The fixed axle of a delivery robot's hub motor: the wheel turns round it, and a carrier beside the wheel holds it.

z 0 is the wheel's middle; z points outboard.
- Bearings 6003 (17 bore, 10 wide) at z -19 to -9 and 7 to 17; their inner rings must slide on by hand. A wave washer, 0.9 high, bears on the inboard one from outboard.
- Shaft seal 17 x 28 x 6, at z -26 to -20: it turns with the wheel, and its lip runs on the axle.
- Stator: bore 22, at z -5 to 6, pressed on from outboard to a fixed depth.
- The wheel's end wall starts at z 18.5.
- Carrier: z -58.5 to -28.5. Its notch is 17.2 wide and grips level flats 14 apart.
- Ten motor leads run from the stator to the inboard end, where a rubber seal 11 across and 8 long closes the way out.
- Loads: 440 N at z 0, 310 N sideways 82.5 below, 12 N m motor torque.
- 4,000 a year.

Bending decides the material. The flats start 28.3 mm from the wheel's middle, where 440 N makes 12.5 N m and the side load 25.6. With a 10 mm bore for the leads, that section sees about 108 MPa; torque adds about 15 MPa of shear in the round part, at the groove beside the wave washer. C45 takes this, and grinds well.

The axle is turned, then milled for the flats and a window, and ground on three seats. Both journals are 16.99 mm, so the bearings slide on. The inboard one is ground right to the axle's end at z -64, because the shaft seal's lip runs on it too, and the bearing has to slide over all of it. The stator's seat is 22.04 mm for a press fit, and a 26 mm collar stops it at z -5. The collar's other face, at z -8.1, backs the wave washer. A grinding wheel can't finish right into a sharp corner, and what it leaves there could hold washer, stator and bearing off their shoulders. So each seat has a turned relief groove at its corner, at z -8.1, -5 and 7, 1 mm wide and 0.2 mm deep. The stator keeps 10 of its 11 mm of seat. At the washer's groove the loads bend the axle with 25.8 N m, which makes about 66 MPa, less than at the flats.

The leads enter through a window 8 mm wide and 13 long under the stator. The bore squeezes the seal by 1 mm across. The axle ends at z 16.5, 2 mm before the wheel's end wall, and 5.5 mm past the carrier.

The model, in CadQuery:

```python
"""Hub axle. Hollow for the motor's leads, which enter by a window under the stator. Two flats take the torque."""

import math
import cadquery as cq

TRACK = 340
CARRIER_X = 126.5
CARRIER_W = 30
HUB_BEARING = (17, 35, 10, 22.8, 28)  # 6003: bore, outside, width, inner ring outside, outer ring inside
BEARING_Z = (-19, 7)
AXLE_Z, AXLE_SEAT_D, AXLE_BORE, AXLE_FLATS, AXLE_WINDOW = (-64, 16.5), 22, 10, 14, (-7, 6, 8)
AXLE_COLLAR_D, STATOR_HUB_Z = 26, (-5, 6)  # the stator is pressed home against the collar
WAVE = (17.2, 24, 0.25, 0.9)  # wave washer: bore, outside, sheet, working height
RELIEF = (1, 0.2)  # width and depth of the grooves at the seats' corners, where the grinding wheel runs out
SIDES = (-1, 1)


def tan(degrees):
    return math.tan(math.radians(degrees))


STATOR_SEAT_D = AXLE_SEAT_D + 0.04
JOURNAL_D = HUB_BEARING[0] - 0.01
AXLE_SHOULDERS = (BEARING_Z[0] + HUB_BEARING[2] + WAVE[3], BEARING_Z[1])
FLATS_Z, FLATS_L = CARRIER_X - TRACK / 2, CARRIER_W + 0.4

z0, z1, width = AXLE_WINDOW

seat = (
    cq.Workplane("XY")
    .workplane(offset=AXLE_SHOULDERS[0])
    .circle(STATOR_SEAT_D / 2)
    .extrude(AXLE_SHOULDERS[1] - AXLE_SHOULDERS[0])
    .faces(">Z")
    .edges()
    .chamfer(0.5)
)
collar = (
    cq.Workplane("XY")
    .workplane(offset=AXLE_SHOULDERS[0])
    .circle(AXLE_COLLAR_D / 2)
    .extrude(STATOR_HUB_Z[0] - AXLE_SHOULDERS[0])
)
axle = (
    cq.Workplane("XY")
    .workplane(offset=AXLE_Z[0])
    .circle(JOURNAL_D / 2)
    .extrude(AXLE_Z[1] - AXLE_Z[0])
    .faces("<Z or >Z")
    .edges()
    .chamfer(0.5)
    .union(seat)
    .union(collar)
)

for start, d in ((AXLE_SHOULDERS[0] - RELIEF[0], JOURNAL_D), (STATOR_HUB_Z[0], STATOR_SEAT_D), (AXLE_SHOULDERS[1], JOURNAL_D)):
    groove = (
        cq.Workplane("XY")
        .workplane(offset=start)
        .circle(d / 2 + 1)
        .circle(d / 2 - RELIEF[1])
        .extrude(RELIEF[0])
    )
    axle = axle.cut(groove)

bore = (
    cq.Workplane("XZ")
    .polyline([(0, AXLE_Z[0]), (AXLE_BORE / 2, AXLE_Z[0]), (AXLE_BORE / 2, z1), (0, z1 + AXLE_BORE / 2 * tan(20))])
    .close()
    .revolve(360, (0, 0, 0), (0, 1, 0))
)
window = (
    cq.Workplane("XZ")
    .center(0, (z0 + z1) / 2)
    .slot2D(z1 - z0, width, 90)
    .extrude(-AXLE_SEAT_D)
)
flats = (
    cq.Workplane("XY", origin=(0, 0, FLATS_Z))
    .pushPoints([(0, s * (AXLE_FLATS + 4) / 2) for s in SIDES])
    .box(AXLE_SEAT_D, 4, FLATS_L)
)

result = axle.cut(bore).cut(window).cut(flats)
```
